- Closes the top of a robot's upper arm over its wiring and elbow electronics.
- Datum: shoulder axis x = y = 0, top of the arm's plate z = 0.
- Plate: 66 wide, round ends about x = 0 and x = 230; M3 threads at (-18, 0), (104, 0) and (230, ±28.5).
- Circuit board: x 184 to 252, up to 56 wide, top at z = 9.2; screw heads to z = 10.6 at (208, ±20) and (188, ±24.5).
- Cable clip: up to z = 10.4 at x = 163, y -19 to 3.
- Elbow motor: Ø50 about x = 230, its body 0.5 above the plate.
- Drinks drip on it; wiped daily, and taken off from above for service.
- Quantity: 40 a year.

A thin shell follows the plate's outline, 296 × 66, so wiping meets no step. For 40 a year it is printed in PA12 powder, where bosses and hollows cost no tooling.

The tallest neighbours set the height. At 12.5 mm with a 1.6 mm wall, the roof's underside is at 10.9, which clears the clip by 0.5 mm. The board's screw heads would have only 0.3, so four hollows of 0.5 above them make it 0.8. These are 6 mm wide, which gives 0.6 mm round the screw heads. At 8 mm, the two at y = ±24.5 would run into the sloping sides and leave only 0.4 mm of plastic there, too thin to keep drinks off the board; at 6 mm they leave 1.1 mm.

The sides stand upright for 7.5 mm, then slope at 45° to the top. The slope takes away the hard edge and still leaves about 1 mm beside the board's corners.

Four bosses lead M3 screws down to the plate, with 5 mm of plastic under their heads, which sit below the surface. The two at the elbow are trimmed at the bottom to clear the motor.

CAD program (CadQuery, mm):

```python
"""Upper cover."""

import cadquery as cq

UPPER_ARM = 230
CLEAR = {2.5: 2.9, 3: 3.4, 4: 4.5, 5: 5.5, 6: 6.6}
COUNTERBORE = {2.5: 5.2, 3: 6.5, 4: 8, 5: 10, 6: 11}
STATOR_D = 50
DRIVER_HOLES = [(x, side * y) for x, y in ((-22, 20), (-42, 24.5)) for side in (-1, 1)]
LID_H = 12.5
LID_CHAMFER = 5
LID_WALL = 1.6
UPPER_W = 66
UPPER_LID_SCREWS = [(-18, 0), (UPPER_ARM, -28.5), (UPPER_ARM, 28.5), (104, 0)]


def shell_body(length, width, wall_z, crown_z, start_z=0):
    """A round-ended cover: upright as far as wall_z, then chamfered at 45 degrees to crown_z."""
    return (
        cq.Workplane("XY", origin=(length / 2, 0, start_z))
        .slot2D(length + width, width)
        .extrude(crown_z - start_z)
        .faces(">Z")
        .edges()
        .chamfer(crown_z - wall_z)
    )


LID_SEAT = 5  # a cover's thickness under its screws' heads
length = UPPER_ARM
width = UPPER_W
screws = UPPER_LID_SCREWS

posts = (
    cq.Workplane("XY", origin=(0, 0, -1))
    .pushPoints(screws)
    .circle((COUNTERBORE[3] + 2.4) / 2)
    .extrude(LID_H + 1)
)
cavity = shell_body(
    length, width - 2 * LID_WALL, LID_H - LID_CHAMFER - 0.4 * LID_WALL, LID_H - LID_WALL, -1
).cut(posts)

# clears the elbow's stator
stator = cq.Workplane("XY", origin=(length, 0, 0)).circle((STATOR_D + 1) / 2).extrude(1.5)
# and the screws of its board; wider hollows would thin the slope
hollows = (
    cq.Workplane("XY", origin=(length, 0, LID_H - LID_WALL))
    .pushPoints(DRIVER_HOLES)
    .circle(6 / 2)
    .extrude(0.5)
)

cover = (
    shell_body(length, width, LID_H - LID_CHAMFER, LID_H)
    .cut(cavity)
    .cut(stator)
    .cut(hollows)
    .faces(">Z")
    .workplane(origin=(0, 0, LID_H))
    .pushPoints(screws)
    .cboreHole(CLEAR[3], COUNTERBORE[3], LID_H - LID_SEAT)
)

result = cover
```
